Cable enters the rotating head of a stripping machine through this front cover. Positions are from the front face of the guide disc behind it, and from the head's axis.

- Guide disc: 148 mm across, with a 52 mm throat and four radial slots, 28 mm wide, open to the front. The cover closes them.
- Centring jaws slide in these slots against the cover. Open, they reach from 24.8 to 70.8 mm out, and their outer corners to 71.8 mm radius.
- Cable: up to 45 mm across, pushed in by hand, often with a bent end; it must not catch on the open jaws.
- Blade screws: four M4, heads 9 mm across, at 48.5 mm out along a slot's middle and 6.5 mm aside, clockwise as seen from the front, repeated every 90 degrees. They are taken out from the front without dismantling the head.
- Load: 1000 N forward from the guide disc, while a sleeve is pulled off.
- Room: the cable clamp comes to 8 mm ahead.
- 1000 rpm; braid dust; 150 a year.

The cover is a guide for the cable and a slideway for the jaws. A 5 mm disc does both and keeps 3 mm from the clamp at its closest.

The entry narrows from 56 to 47 mm. A 45 mm cable still passes, and the edge stands 1.3 mm inside the open jaws, so a bent end slides past them instead of catching.

Jaws rub on the inner face, so I turn the disc from 42CrMo4 and grind that face. At 148 mm across it covers the open jaws, whose outer corners reach 71.8 mm radius.

The pull-off force pushes the guide disc against the cover. Four M6 screws on a 122 mm circle hold it, 1000/4 = 250 N each. They stand midway between the jaw slots, where the guide disc is solid and bears directly under them. Countersunk heads, 3.7 mm deep, leave the front flush.

Four 10 mm holes line up with the blade screws and let their 9 mm heads through.

The model, in OpenSCAD:

```openscad
// Face cover. z = 0 is its front face; z runs back to the guide disc, which it meets at z = 5.

$fn = 96;

SCREW = 6;
CLEAR = 6.6;
FACE_D = 148;
THROAT = 52;
FUNNEL_D = 47;
GUIDE_S = 5;
FACE_CIRCLE = 122;
BLADE_OPEN = 24.5;
OVERLAP = 0.5;
BLADE_W = 14;
BLADE_SCREW = 24;
ACCESS_D = 10;
BLADE_Y = BLADE_W / 2 - OVERLAP;
eps = 0.01;

module hole(d, depth) {
    translate([0, 0, -eps])
        cylinder(d = d, h = depth + 2 * eps);
}

// For ISO 10642.
module countersunk(m, clear, depth) {
    hole(clear, depth);
    translate([0, 0, -eps])
        cylinder(r1 = 1.12 * m + eps, r2 = m / 2, h = 0.62 * m + eps);
}

difference() {
    rotate_extrude($fn = 240)
        polygon([
            [THROAT / 2 + 2, 0],
            [FACE_D / 2 - 1, 0],
            [FACE_D / 2, 1],
            [FACE_D / 2, GUIDE_S],
            [FUNNEL_D / 2, GUIDE_S],
            [FUNNEL_D / 2, GUIDE_S - 0.5]
        ]);

    for (k = [0:3]) {
        rotate([0, 0, 90 * k])
            translate([BLADE_OPEN + BLADE_SCREW, BLADE_Y, 0])
                hole(ACCESS_D, GUIDE_S);
        rotate([0, 0, 45 + 90 * k])
            translate([FACE_CIRCLE / 2, 0, 0])
                countersunk(SCREW, CLEAR, GUIDE_S);
    }
}
```
